Please design the upper seat for the main spring of a scooter's belt pulley. Measure everything downward from the underside of the clutch plate, on which it bears.

The spring is 57 mm outside, of 4 mm wire, and pushes up with 260 to 325 N. Each time the pulley opens, the spring's far end twists through 27 degrees, and the seat has to let the spring slip without chewing the plate. Six lugs on the plate surround the seat. Their inner faces slope at 45 degrees, from radius 26.3 at the plate to 28.8 at 2.5 mm down.

A steel cover, 44.9 mm outside, slides up inside the spring: its top travels from 11.5 mm to 0.5 mm below the plate. The spring must not rub on it. Expect -20 to 90 °C and 100,000 pieces a year.

The spring has to slip as it twists, so I choose a plastic seat: PA6-GF30, injection moulded. The glass filling helps it hold its shape under 325 N in the heat.

The seat is a flange 2.5 mm thick and 55 mm across, reaching 1 mm beyond the middle of the spring's wire. Its upper edge is cut at 45 degrees to match the lugs and leaves 0.3 mm of radial play, so the plate centres it with no fastener.

A 9 mm skirt hangs down between spring and cover. It is 48.3 mm outside at the root, inside the spring's 49 mm, and 46 mm in the bore at its end, which clears the sliding cover by 0.55 mm. Both sides of the skirt lean by 1 degree for release from the mould, so its wall stays at 1 mm all the way down. A 0.3 mm radius fills the corner between skirt and flange.

CAD program (FreeCAD, mm):

```python
"""Spring collar. z points up from the flange's underside, where the spring bears; the clutch plate's underside is at z = SEAT_T."""

from math import radians, tan
import FreeCAD as App
import Part
from FreeCAD import Vector

SKIRT_BORE, SKIRT_D, SKIRT_L, SEAT_T, SEAT_D, SEAT_LAND = 46, 48.3, 9, 2.5, 55, 1
DRAFT = 1


def turned(*points):
    """A solid of revolution about z, from (radius, z) corners."""
    corners = [Vector(r, 0, z) for r, z in points]
    profile = Part.Face(Part.makePolygon(corners + corners[:1]))
    return profile.revolve(Vector(0, 0, 0), Vector(0, 0, 1), 360)


lean = tan(radians(DRAFT))
part = turned((SKIRT_BORE / 2 + (SKIRT_L + SEAT_T) * lean, SEAT_T), (SEAT_D / 2 - SEAT_T + SEAT_LAND, SEAT_T), (SEAT_D / 2, SEAT_LAND), (SEAT_D / 2, 0),
              (SKIRT_D / 2, 0), (SKIRT_D / 2 - SKIRT_L * lean, -SKIRT_L), (SKIRT_BORE / 2, -SKIRT_L))
part = part.makeFillet(0.3, [e for e in part.Edges
                             if isinstance(e.Curve, Part.Circle) and abs(e.Curve.Radius - SKIRT_D / 2) < 1e-3])

result = part
Part.show(result)
```
